On the side of a robot's motor hood is a 22 mm hole, kept for a socket that some customers add later. Until then it has to be closed against dust and fingers, and the customer must be able to take the closure off with a hex key.

The hood's wall is 4 mm of aluminium and nearly flat there. Four M3 threads go through it at the corners of a rectangle, 26 by 48, with the hole in the middle. Motor cables pass inside the hood, so nothing should poke through its wall.

There is no load beyond a knock. It is in plain view on a white machine, indoors. We need 1,000 a year.

A flat blank does the whole job, so I laser-cut it from DC01 sheet: no tool to pay for, and no second operation except powder coating in the hood's white.

The outline is 36 x 58, which puts 5 mm between each hole's centre and the edges. That leaves 3.3 of steel outside a 3.4 mm hole. The corners are rounded to 4 so they don't scratch a hand.

Thickness follows from the screw. With 2.5 mm of sheet, a stock M3 x 6 enters the wall by 3.5 and ends inside its 4 mm, away from the cables. The plate overlaps the 22 mm hole by 7 at the sides and 18 at the ends, and it is stiff enough to lie flat on four screws without a gasket.

The part in CadQuery (millimetres):

```python
"""Hood plate. The origin lies off the plate: the middle of the hood's 22 mm hole is at x = -65, y = 59.
Y runs up the hood's side, and the face that lies on its wall is at z = 0."""

import cadquery as cq

CLEAR = {3: 3.4, 4: 4.5, 5: 5.5, 6: 6.6, 8: 9}

HOOD_PLATE = (-83, -47, 30, 88)
HOOD_PLATE_T = 2.5

u0, u1, v0, v1 = HOOD_PLATE
HOOD_PLATE_SCREWS = [(u, v) for u in (u0 + 5, u1 - 5) for v in (v0 + 5, v1 - 5)]

result = (
    cq.Workplane("XY", origin=((u0 + u1) / 2, (v0 + v1) / 2, 0))
    .box(u1 - u0, v1 - v0, HOOD_PLATE_T, centered=(True, True, False))
    .edges("|Z")
    .fillet(4)
    .faces(">Z")
    .workplane(origin=(0, 0, 0))
    .pushPoints(HOOD_PLATE_SCREWS)
    .hole(CLEAR[3])
)
```
